A servo's steel output shaft, ground to 5.98 mm, needs a plain bearing in a glass-filled nylon cover. The cover offers a seat 7.92 mm across and 1.1 deep, open below, where the shaft's 6.8 mm shoulder runs; a greased O-ring lies directly above. The shaft swings through 180 degrees at about 100 rpm and presses sideways with up to 140 N, mostly when it is nearly still. 30,000 are needed a year.

At 140 N on a 6 mm shaft and 1.0 mm of length, which the lead-in leaves, the pressure is about 23 MPa. That is much for plastic under a slow, swinging shaft, but phosphor bronze with grease carries it.

The bush fills the seat's full depth, 1.1 mm, so its upper end also forms the floor under the O-ring. The bore is 6.0 mm, for 0.02 of running play, with a 0.1 mm lead-in at the lower end.

Outside it is 8.0 mm, 0.08 more than the seat. A smooth press fit in nylon loosens as the plastic creeps, so I knurl the outside to bite into the wall and stop the bush turning with the shaft. Both outer edges have 0.1 mm chamfers, which guide it in.

It is turned from bar, knurled, reamed and parted off.

The model, in build123d:

```python
"""Output bush."""

from functools import cache
from build123d import *

LEAD_IN = 0.1
BUSH_BORE = 6.0
BUSH_D = 8.0
BUSH_LONG = 1.1
ON_BASE = (Align.CENTER, Align.CENTER, Align.MIN)


@cache
def make_bush():
    """Its outside is knurled, and bites into the cover's seat."""
    with BuildPart() as bush:
        Cylinder(BUSH_D / 2, BUSH_LONG, align=ON_BASE)
        chamfer(bush.edges().filter_by(GeomType.CIRCLE), LEAD_IN)
        Hole(BUSH_BORE / 2)
        Cone(BUSH_BORE / 2 + LEAD_IN, BUSH_BORE / 2, LEAD_IN, align=ON_BASE, mode=Mode.SUBTRACT)
    return bush.part


result = make_bush()
```
